- Turns the screw of a bench vise. It slides through a 14.5 mm cross hole in the screw's round head, 32 mm across, and must never fall out.
- A 200 N pull by a hand centred 190 mm from the screw's axis must give 38 N·m.
- It is also the vise's overload guard. Where it leaves the head, it should start to bend at 60 to 100 N·m, without snapping.
- Bare hands, oil, indoor damp.
- 4,000 a year; it is fitted before the screw goes into the vise.

A part that must bend and not snap wants soft steel of a known size. A 14 mm rod of C10C has a section modulus of 269 mm³. The 200 N pull bends it with 35 N·m at the head, or 129 MPa; at about 300 MPa it starts to give, at 81 N·m, in the middle of the asked range.

The rod is 262 mm long. Slid to one side, its far end is 232 mm from the screw's axis, so a hand centred at 190 mm has a full grip.

Both ends are thickened to 18 mm, which can't pass the 14.5 mm hole. One is headed on the wire. The other is upset once the rod is through the screw's head, so there are no loose knobs or threads to work free. A 6 mm cone leads from rod to knob, and the ends are rounded for the palm. Zinc plating keeps off rust.

The part in FreeCAD (millimetres):

```python
"""Handle."""

import FreeCAD as App
import Part
from FreeCAD import Vector

HANDLE_D = 14
HANDLE_L = 262
KNOB_D = 18
KNOB_L = 14
KNOB_CONE = 6

end = HANDLE_L / 2
shoulder = end - KNOB_L + KNOB_CONE
knob = [(HANDLE_D / 2, end - KNOB_L), (KNOB_D / 2, shoulder), (KNOB_D / 2, end), (0, end)]


def circles_at(shape, height):
    """Circular edges at +height and -height."""
    return [
        e
        for e in shape.Edges
        if isinstance(e.Curve, Part.Circle) and abs(abs(e.Curve.Center.z) - height) < 0.01
    ]


profile = knob + [(r, -z) for r, z in reversed(knob)]
points = [Vector(r, 0, z) for r, z in profile]
face = Part.Face(Part.makePolygon(points + [points[0]]))
handle = face.revolve(Vector(0, 0, 0), Vector(0, 0, 1), 360)

handle = handle.makeFillet(3, circles_at(handle, shoulder))
handle = handle.makeFillet(4, circles_at(handle, end))

result = handle
Part.show(result)
```
